The last moving piece of a toy gearmotor gathers the torque of three planet gears and passes it to a push-in axle. All distances run rearward from the output face.
- Bearing: a plain 7.0 mm bore, ending at 8.2 mm.
- Planets: 2.2 mm bores, 3 mm wide, 120 degrees apart and 5.4 mm from the axis; their front faces are at 9.8 mm.
- The next stage's disc starts at 12.9 mm. The housing leaves 18 mm of diameter round the planets' front.
- Axle: a cross 4.7 mm over 1.8 mm arms, pushed in from the front by hand and held by friction.
- 405 rpm free; 0.11 N m when stalled.
- Greased inside, in a room. One a motor, 20,000 a year.

Journal, disc and planet pins are one moulding, so no joint carries the torque. PA6 suits it: tough in the thin pins, and a good bearing material against plastic.

The pins set the strength. At stall each carries 110 / (3 × 5.4) = 6.8 N, acting 1.6 mm from the disc. On a 2 mm pin that bends to about 14 MPa, which PA6 bears easily. They end 0.2 mm short of the next disc.

The journal is 6.8 mm across and 8.3 mm long, giving 0.2 mm of running play in the bore and 0.1 mm endwise. Its cross socket is 7.9 mm deep, which leaves a 1.8 mm floor. Two of the socket's arms are 0.09 mm tight to hold the axle. There is no slit, as the journal must stay round. The disc is 14.6 mm across and 1.4 mm thick, and the mould parts round it.

CAD program (CadQuery, mm):

```python
"""Output carrier."""

from math import radians, tan
import cadquery as cq

PITCH = 8
CORE_DRAFT = 1
CORE_SLOPE = tan(radians(CORE_DRAFT))
HOLE_D = 4.9
AXLE_D = 4.7
AXLE_ARM = 1.8
CROSS_D, CROSS_FREE_D, CROSS_ARM = AXLE_D - 0.09, 4.8, AXLE_ARM + 0.05  # CROSS_D is 0.09 under the axle, which stretches this unslit hub a little and so is gripped
SOCKET_LAND = 5
LEAD_IN = 0.4
END_PLAY = 0.1
FINE_MODULE, SUN_TEETH, PLANET_TEETH, PLANETS = 0.4, 12, 15, 3
ORBIT_R = FINE_MODULE * (SUN_TEETH + PLANET_TEETH) / 2
PLANET_W = 3
PLANET_PIN_D = 2
CARRIER_D, CARRIER_T = 14.6, 1.4
OUTPUT_D, OUTPUT_L = 6.8, 8.3


def turned(*profile):
    """A solid of revolution about z, from (radius, z) corners."""
    return cq.Workplane("XZ").polyline(profile).close().revolve(360, (0, 0, 0), (0, 1, 0))


def cross_socket(depth, land):
    """A cross hole from its chamfered mouth on z = 0 down to a straight land. The flanks carry the torque; only the two arms along x grip."""
    ease, flank = depth - land, CROSS_ARM / 2
    side = [(flank, -depth), (flank, -ease), (flank + ease * CORE_SLOPE, -LEAD_IN), (flank + ease * CORE_SLOPE + LEAD_IN, 0)]
    outline = side + [(-u, z) for u, z in reversed(side)]

    def arms(plane, d):
        envelope = turned((0, -depth), (d / 2, -depth), (d / 2, -ease), (CROSS_FREE_D / 2 + 0.03, 0), (0, 0))
        return cq.Workplane(plane).polyline(outline).close().extrude(HOLE_D, both=True).intersect(envelope)

    return arms("YZ", CROSS_D).union(arms("XZ", CROSS_FREE_D))


def carrier(z):
    """A disc whose front face is at z, with the three pins of its planets behind it."""
    disc = cq.Workplane("XY", origin=(0, 0, z)).circle(CARRIER_D / 2).extrude(-CARRIER_T)
    pins = (
        cq.Workplane("XY", origin=(0, 0, z - CARRIER_T))
        .polarArray(ORBIT_R, 0, 360, PLANETS)
        .circle(PLANET_PIN_D / 2)
        .extrude(-PLANET_W)
        .faces("<Z")
        .edges()
        .chamfer(0.3)
    )
    return disc.union(pins)


result = (
    cq.Workplane("XY")
    .circle(OUTPUT_D / 2)
    .extrude(-OUTPUT_L)
    .faces(">Z")
    .edges()
    .chamfer(0.3)
    .union(carrier(-OUTPUT_L))
    .cut(cross_socket(PITCH - END_PLAY, SOCKET_LAND))
)
```
